This is the main piece of a car's tailgate lock that the owner sees. It covers the front of the lock's core, turns with it, and traps a small shutter and its pin in the core's face. It stands in a 20 mm opening in the handle.

Measured back from the core's front face, the core's head is 18.2 mm across and 5.2 long. Its edge is bevelled at 45 degrees, by 0.9 in front and 0.4 behind. Behind it is a 16 mm neck, and a fixed sleeve starts at 5.8. A lug on top of the head, 3 wide, stands out 0.4 from 3.8 to 5.2.

The key passes through the middle with a section of 10 x 3 mm, its width square to the lug's direction. The shutter, 11.4 wide, lies flat against the inside.

It gets rain, road salt, car washes and scratches from keys. It must stay on for good without loose fasteners. We need 50,000 a year.

Salt and key scratches rule out a plated finish that can wear through, so the cap is bare stainless 304, polished. It is drawn from 0.4 mm strip into a cup 19 mm across, which leaves 0.5 mm all round in the handle's opening.

The front corner has a 1.3 mm outside radius, over two thicknesses inside, so the sheet draws without tearing. The face inside stays flat well past the shutter.

The key slot is 10.6 x 3.3, which gives the key 0.3 mm at each end and 0.15 on each face. It is pierced after the draw, which would otherwise distort it.

At assembly the rim is swaged inward to 16.8 mm across, 0.7 a side behind the head. That holds the cap, the shutter and its pin with no other fastener, and ends 0.2 mm short of the sleeve. A 3.1 mm notch over the lug keeps the slot in line with the keyway.

CAD program (CadQuery, mm):

```python
"""Cap. Before its rim is swaged, it is the cup as it leaves the press.

Y runs back from the cap's own front face, so the core's front face is at Y = 0.4. The core's lug is toward +Z.
"""

import cadquery as cq

PLAY = 0.1
KEY_SLOT = (10.6, 3.3)
CAP_R, CAP_L, CAP_T, CAP_CORNER, CAP_RIM_R = 9.5, 6, 0.4, 1.3, 8.4
CAP_KEY_W, CAP_KEY_FRONT = 3, 4.2
BORE_R = 7


def circle_at(r, y):
    """Picks the circular edge of radius r at depth y."""
    return lambda e: (
        e.geomType() == "CIRCLE"
        and abs(e.radius() - r) < 1e-4
        and abs(e.Center().y - y) < 1e-4
    )


swaged = True

inner = CAP_R - CAP_T
rim, bends = [(CAP_R, CAP_L + 0.35), (inner, CAP_L + 0.35)], [((CAP_R, 0), CAP_CORNER), ((inner, CAP_T), CAP_CORNER - CAP_T)]
if swaged:
    rim = [(CAP_R, CAP_L), (CAP_RIM_R, CAP_L), (CAP_RIM_R, CAP_L - CAP_T), (inner, CAP_L - CAP_T)]
    bends += [(rim[0], 2 * CAP_T), (rim[-1], CAP_T)]

cap = (
    cq.Workplane("XY")
    .polyline([(0, 0), (CAP_R, 0), *rim, (inner, CAP_T), (0, CAP_T)])
    .close()
    .revolve(360, (0, 0, 0), (0, 1, 0))
)
for corner, radius in bends:
    cap = cap.edges().filter(circle_at(*corner)).fillet(radius)

key_slot = cq.Workplane("XZ").rect(*KEY_SLOT).extrude(-CAP_T).edges("|Y").fillet(CAP_T)
cap = cap.cut(key_slot)

# The notch for the core's lug
notch_start = CAP_KEY_FRONT - PLAY
notch = (
    cq.Workplane("XZ", origin=(0, notch_start, 0))
    .center(0, (BORE_R + CAP_R + 1) / 2)
    .rect(CAP_KEY_W + PLAY, CAP_R + 1 - BORE_R)
    .extrude(-(CAP_L + 1 - notch_start))
)
cap = cap.cut(notch)

result = cap
```
